- Stops a pallet box at the right place in a robot cell, so that the robot finds its contents.
- Stands on a 5 mm steel floor plate, which runs on 320 mm behind the contact face.
- Box: 1,000 mm wide at this end, 740 mm high, on feet. When in place, its end is 5 mm from the locator, and its middle is 170 mm to one side of the locator's, so the two overlap by 720 mm.
- Three 10 mm thick steel gussets support it from behind, at the middle and 200 mm to each side. They are 300 mm high and reach 100 mm back from the contact face.
- A truck may drag a box against it: 60 kg plus eight discs of 14 kg, at a friction of 0.4, push with about 680 N.
- Knocks, iron dust, coolant mist.
- Two per cell, 4,000 a year.

A plain upright sheet could bend at its free edges when a box strikes off centre. I fold those edges back instead of using thick plate: 3 mm S235, laser cut and bent, which also welds readily to the floor plate.

The face is 780 mm wide and 320 mm high. It meets most of the box's width and reaches well above the feet, so the box's wall touches it too.

The top and both ends are folded back 100 mm, as deep as the gussets. The bends give the box a rounded edge instead of a sharp one. The bottom has no fold: its cut edges stand directly on the floor plate and can be welded along the face and both ends.

The top fold lies above the 300 mm gussets, so these slip in from behind. Small reliefs at the upper corners keep the bends from tearing. Paint follows after welding.

The part in CadQuery (millimetres):

```python
"""Locator, drawn lying on its contact face: Y is its height above the floor plate, Z runs back from the box, and the origin is the middle of the face's bottom edge."""

import math
import cadquery as cq


def polar(radius, angle):
    return radius * math.cos(math.radians(angle)), radius * math.sin(math.radians(angle))


SHEET_T = 3
BEND_R = 4
RELIEF = 2
LOCATOR_LENGTH = 780
LOCATOR_HEIGHT = 320
LOCATOR_DEPTH = 100

half = LOCATOR_LENGTH / 2
foot = BEND_R + SHEET_T
bend_inset = foot + RELIEF  # from a corner to the end of a bend
ear_inset = SHEET_T + 0.5  # from a corner to the end of a wall above its bend
ear_z = foot + SHEET_T


def wall_section(plane, edge):
    """The section of a wall and its bend, folded up at a distance along the plane's x."""
    x = edge - foot
    outer, inner = polar(foot, -45), polar(BEND_R, -45)
    return (
        cq.Workplane(plane)
        .moveTo(x, 0)
        .threePointArc((x + outer[0], foot + outer[1]), (edge, foot))
        .lineTo(edge, LOCATOR_DEPTH)
        .lineTo(edge - SHEET_T, LOCATOR_DEPTH)
        .lineTo(edge - SHEET_T, foot)
        .threePointArc((x + inner[0], foot + inner[1]), (x, SHEET_T))
        .close()
    )


bottom = cq.Workplane("XY").box(
    2 * (half - foot), LOCATOR_HEIGHT - foot, SHEET_T, centered=(True, False, False)
)

# the walls widen into ears above the corner reliefs
top_ears = (
    cq.Workplane("XY")
    .box(2 * (half - ear_inset), SHEET_T, LOCATOR_DEPTH - ear_z, centered=(True, False, False))
    .translate((0, LOCATOR_HEIGHT - SHEET_T, ear_z))
)
top_wall = wall_section("YZ", LOCATOR_HEIGHT).extrude(half - bend_inset, both=True).union(top_ears)

side_ear = (
    cq.Workplane("XY")
    .box(SHEET_T, LOCATOR_HEIGHT - ear_inset, LOCATOR_DEPTH - ear_z, centered=False)
    .translate((half - SHEET_T, 0, ear_z))
)
side_wall = wall_section("XZ", half).extrude(-(LOCATOR_HEIGHT - bend_inset)).union(side_ear)

result = bottom.union(top_wall).union(side_wall).union(side_wall.mirror("YZ"))
```
